Two of these stand side by side in a floor scrubber's frame and hold the pivots from which the brush deck hangs; 1,200 are needed a year. Taking the lower link pivot as datum, the upper link pivot is 80 above it and the actuator's pivot 75 ahead and 162 above, all on 12 mm shafts, and the actuator can push or pull 4,000 N, shared by the pair. The battery tray's front wall is 194 behind with a lip underside 184 above, the frame's front sheet is 421 ahead with a rail underside at the same 184 reaching back to 371 ahead, a full water tank of 1,200 N rests 200 above, and the deck's lug rises in the same plane to 126 above, 250 ahead; the place is wet.

The pivots need a stiff plate tied to both the tray and the front sheet. One 6 mm S235 plate does it, laser cut so that all three holes come from one set-up, then welded in and powder coated with the frame.

- Holes are 12.2 for the 12 mm shafts. At full actuator force each cheek takes 2,000 N: 2,000 / (12 x 6) = 28 MPa bearing stress.
- The top edge runs under the tray lip and the front rail at 184, and rises to 200 between them, where it carries the tank floor.
- The lower edge of the front arm lies at 136, which clears the raised lug by 10 and leaves 64 of depth under the tank. With half the water spread over the 615 span, 600 x 615 / 8 / 4,096 mm³ = 11 MPa.
- The actuator's 2,000 N, taken upright at mid-span, adds 2,000 x 615 / 4 / 4,096 mm³ = 75 MPa, still far below yield.

The model, in CadQuery:

```python
"""Lift cheek. Its back carries the floor of the solution tank.
The origin lies 150 behind the lower link pivot and 250 below it, midway through the plate; y points to the rear and z up."""

import cadquery as cq

FRAME_TOP = 450
FRAME_FRONT = -575
PLATE = 4
TRAY_T = 6
RAIL_Z = FRAME_TOP - 10
FRONT_RETURN = -520
TRAY_Y = 44
CHEEK_T = 6
SHAFT_D = 12
FRAME_PIVOTS = [(-150, 250), (-150, 330)]
RAM_PIVOT = (-225, 412)


y, z, top = *FRAME_PIVOTS[0], RAIL_Z - TRAY_T
back = [(y + 20, top), (y, FRAME_TOP, 10), (FRONT_RETURN + 30, FRAME_TOP, 10), (FRONT_RETURN + 10, top)]
# corners (y, z) or (y, z, radius)
cheek = [
    (FRAME_FRONT + PLATE, top),
    (FRAME_FRONT + PLATE, 386),
    (-270, 386, 40),
    (y - 24, 350, 30),
    (y - 24, z - 22, 20),
    (y + 40, z - 22, 20),
    (TRAY_Y, 300),
    (TRAY_Y, top - 10),
    (TRAY_Y - 10, top),
    *back,
]

result = (
    cq.Workplane("YZ", origin=(-CHEEK_T / 2, 0, 0))
    .polyline([c[:2] for c in cheek])
    .close()
    .pushPoints([*FRAME_PIVOTS, RAM_PIVOT])
    .circle((SHAFT_D + 0.2) / 2)
    .extrude(CHEEK_T)
)
for u, v, radius in (c for c in cheek if len(c) == 3):
    result = result.edges(cq.selectors.NearestToPointSelector((0, u, v))).fillet(radius)
```
